The belt room on the side of a robot's wrist needs a cover that keeps cement dust out at IP65. Datum is the pulley's axis on the room's machined face, x toward the tool.

That face is an oval, 168 wide, from x = -302 to x = 84, with a sealing land 16 mm wide. The casting behind it can be tapped anywhere on the land but near x = -251, where a roller pin crosses close behind it, and near x = -206, y = 76. The holes for the roller pins' M6 set screws open in the land at these two x, at y = 76, and the cover must close them.

These stand above the face: a 78 mm pulley, 21.5 high at x = 0; a 10 mm screw head on its axis, 26 high; and guide rollers, 10 high near x = -250. A plugged port, M10 x 1 taper, goes into the room at x = -56, y = 0. Fitters open the cover to change belts. Weight at the wrist costs payload. 1,000 a year.

The contents are tall at the pulley and low at the rollers, so the crown slopes: about 38 mm high at the tool end and 20 at the rear. Inside, that leaves about 5 mm over the screw head.

A356 keeps it light, and a sand mould with one core gives the domed shape at this volume. The wall is 5 mm over the room, and the flank, which is solid above the land, rounds over in a quarter ellipse from a 6 mm rim that follows the oval face.

The underside is milled flat for sealant. Thirteen M5 screws stand round the land, 68 mm apart along the straights, to press it evenly. Their heads sit in scallops cut into the dome and open to the rim, so a key reaches them and dust does not collect in pockets. The scallops leave a wall of 3 to 3.5 mm to the room. A flat spot on the crown takes the port. The port's boss inside is 36 mm across and hangs to 22 mm above the face. Its lower edge is rounded 8 mm, which leaves about 3 mm to the pulley's rim; a 3 mm round would leave only about 1 mm, which the scatter of a sand casting can use up. A 30 mm boss would clear the rim too, but thin the wall at the edge of the flat spot to 3.3 mm.

CAD program (CadQuery, mm):

```python
"""Belt cover."""

import math
import cadquery as cq


def polar(radius, angle, about=(0, 0)):
    return about[0] + radius * math.cos(math.radians(angle)), about[1] + radius * math.sin(math.radians(angle))


SPOT_D = 28
COVER_PLUG = (-56, 0, 31)
BELT_LAND = 16
BELT_CASE_R, BELT_CASE_BACK = 84, (-302, 62)  # its half width; its rear end and the radius of the corners there
BELT_COVER_RIM, BELT_COVER_WALL = 6, 5
DOME_W, DOME_RISE, DOME_FOOT = 56, 3.7, -470  # the cover's crown: width of its rounded flank, its rise toward the tool in degrees, and where that slope would meet the rim
BOLT_CLEARANCE, BOLT_GRIP = 5.5, 5
BELT_COVER_BOLTS = [*((x, s * 76) for x in (-228, -160, -92, -24) for s in (-1, 1)), polar(76, 55), polar(76, 0), polar(76, -55), (-294, 22), (-294, -22)]
BELT_COVER_SPOTS = [(x - 2, y) if x < -290 else (x * 78 / 76 if x > 0 else x, y * 78 / 76) for x, y in BELT_COVER_BOLTS]  # scallops, open to the rim
TAPER_PLUG = (10, 8)


def belt_case(workplane, by=0):
    """The outline of the case, inset by so much."""
    r = BELT_CASE_R - by
    back, corner = BELT_CASE_BACK[0] + by, BELT_CASE_BACK[1] - by
    nose = r - 1
    return (
        workplane.moveTo(back + corner, -r)
        .lineTo(r - nose, -r)
        .tangentArcPoint((r, nose - r), relative=False)
        .lineTo(r, r - nose)
        .tangentArcPoint((r - nose, r), relative=False)
        .lineTo(back + corner, r)
        .tangentArcPoint((back, r - corner), relative=False)
        .lineTo(back, corner - r)
        .tangentArcPoint((back + corner, -r), relative=False)
        .close()
    )


def dome(wall=0):
    """The cover's crown, a quarter ellipse in section; with a wall, the room under it."""
    z, rims = BELT_COVER_RIM - wall, []
    for turn in (0, 20, 40, 60, 80):
        out, high = polar(1, turn)
        by = DOME_W - (DOME_W - wall) * out
        rim = belt_case(cq.Workplane("XY", origin=(0, 0, z)), by).val()
        rims.append(rim.rotate(cq.Vector(DOME_FOOT, 0, z), cq.Vector(DOME_FOOT, 1, z), -DOME_RISE * high))
    return cq.Workplane(obj=cq.Solid.makeLoft(rims))


def belt_cover_skin():
    rim = cq.Plane(origin=(0, 0, BELT_COVER_RIM), xDir=(1, 0, 0), normal=(0, 0, -1))
    spot = (
        cq.Workplane("XZ", origin=COVER_PLUG)
        .polyline([(0, 0), (SPOT_D / 2 - 1, 0), (SPOT_D / 2 + 2, 8), (0, 8)])
        .close()
        .revolve(360, (0, 0, 0), (0, 1, 0))
    )
    return belt_case(cq.Workplane(rim)).extrude(BELT_COVER_RIM, taper=-2).union(dome()).cut(spot)


def belt_cover_room():
    x, y, z = COVER_PLUG
    # the port's boss, rounded to clear the pulley's rim
    boss = (
        cq.Workplane("XY", origin=(x, y, z - 9))
        .circle((SPOT_D + 8) / 2)
        .extrude(9)
        .faces("<Z")
        .edges()
        .fillet(8)
    )
    opening = BELT_LAND + 2
    mouth = belt_case(cq.Workplane("XY", origin=(0, 0, -20)), opening).extrude(22)
    return (
        dome(BELT_COVER_WALL)
        .intersect(belt_case(cq.Workplane("XY"), opening).extrude(40))
        .union(mouth)
        .cut(boss)
    )


spots = cq.Workplane("XY", origin=(0, 0, BOLT_GRIP)).pushPoints(BELT_COVER_SPOTS).circle(17 / 2).extrude(26)
bolt_holes = (
    cq.Workplane("XY", origin=(0, 0, -0.5))
    .pushPoints(BELT_COVER_BOLTS)
    .circle(BOLT_CLEARANCE / 2)
    .extrude(BOLT_GRIP + 0.5)
)
plug_hole = cq.Workplane("XY", origin=COVER_PLUG).circle(TAPER_PLUG[0] / 2).extrude(-(TAPER_PLUG[1] + 3))

result = (
    belt_cover_skin()
    .cut(belt_cover_room())
    .cut(spots)
    .cut(bolt_holes)
    .cut(plug_hole)
)
```
